This piece clamps the bearings of a ball screw in their housing, and carries the rubber buffer at the end of the stroke.

- Datum: the housing's end face. The bearing bore is 28 mm; the housing is 43.96 mm across outside it.
- The bearing pair's upper face lies 38 mm below the datum. The pair may be up to 0.5 mm under width and must still be clamped.
- Only the outer rings may be touched; they start at 19 mm diameter.
- A 16 mm screw turns through the middle at 3,000 rpm.
- A barrel with a 44 mm bore surrounds everything above the datum.
- The buffer, 40 mm outside and 29 mm inside, is glued on top. Its seat is flat and at most 8 mm above the datum.
- Loads: 3,900 N of bearing thrust upward; buffer blows of about 7 kN downward.
- Yearly need: 300.

A long nose reaches down the bearing bore and a flange holds it. All of it is round, so it is turned from aluminium bar and then drilled.

The nose is 39 mm long for a 38 mm depth. The flange therefore stands 1 mm clear of the housing, and still 0.5 mm clear with the narrowest pair: the screws always clamp the bearings, never the housing. With 27.9 mm outside and a 23 mm bore, the nose presses only on the outer rings and clears the screw by 3.5 mm all round. A 7 kN blow puts 7,000 / 170 = 41 MPa on its chamfered end.

The 43 mm flange fits the barrel with 0.5 mm to spare a side. Four M3 screws on a 36 mm circle each take 975 N of the peak thrust, or 194 MPa. Their heads are sunk in the 6 mm flange, so the buffer lies flat.

CAD program (CadQuery, mm):

```python
"""Gland. The housing's end face is at z = 152, and z points away from the bearings."""

import math
import cadquery as cq

SCREW_BEARING = (12, 28, 8)  # 7001, a matched pair set back to back
BOX_TOP = 108
HOUSING_TOP = 152
PILOT_L = 14
LEDGE_T = 4
GLAND_GAP = 1  # under the gland's flange, so that its nose clamps even the narrowest matched pair
GLAND_D, GLAND_Z, GLAND_TOP, GLAND_BORE, GLAND_PCD = 43, HOUSING_TOP + GLAND_GAP, 159, 23, 36
GLAND_HOLES = [(GLAND_PCD / 2 * math.cos(a), GLAND_PCD / 2 * math.sin(a)) for a in (math.radians(45 + 90 * k) for k in range(4))]
BEARING_Z = BOX_TOP - PILOT_L + LEDGE_T
BEARING_TOP = BEARING_Z + 2 * SCREW_BEARING[2]
CLEAR = {3: 3.4, 4: 4.5, 5: 5.5, 6: 6.6}
CBORE = {3: 6, 4: 8, 5: 9.5, 6: 10.5}
HEAD_SINK = 0.2


def turned(*profile):
    """Revolves a profile of (diameter, z) about z."""
    return cq.Workplane("XZ").polyline([(d / 2, z) for d, z in profile]).close().revolve(360, (0, 0), (0, 1))


def gland_profile():
    d = SCREW_BEARING[1] - 0.1
    return [(d - 0.6, BEARING_TOP), (d, BEARING_TOP + 0.3), (d, GLAND_Z), (GLAND_D, GLAND_Z), (GLAND_D, GLAND_TOP)]


result = (
    turned((GLAND_BORE, BEARING_TOP), *gland_profile(), (GLAND_BORE, GLAND_TOP))
    .faces(">Z")
    .workplane(origin=(0, 0, GLAND_TOP))
    .pushPoints(GLAND_HOLES)
    .cboreHole(CLEAR[3], CBORE[3], 3 + HEAD_SINK)
)
```
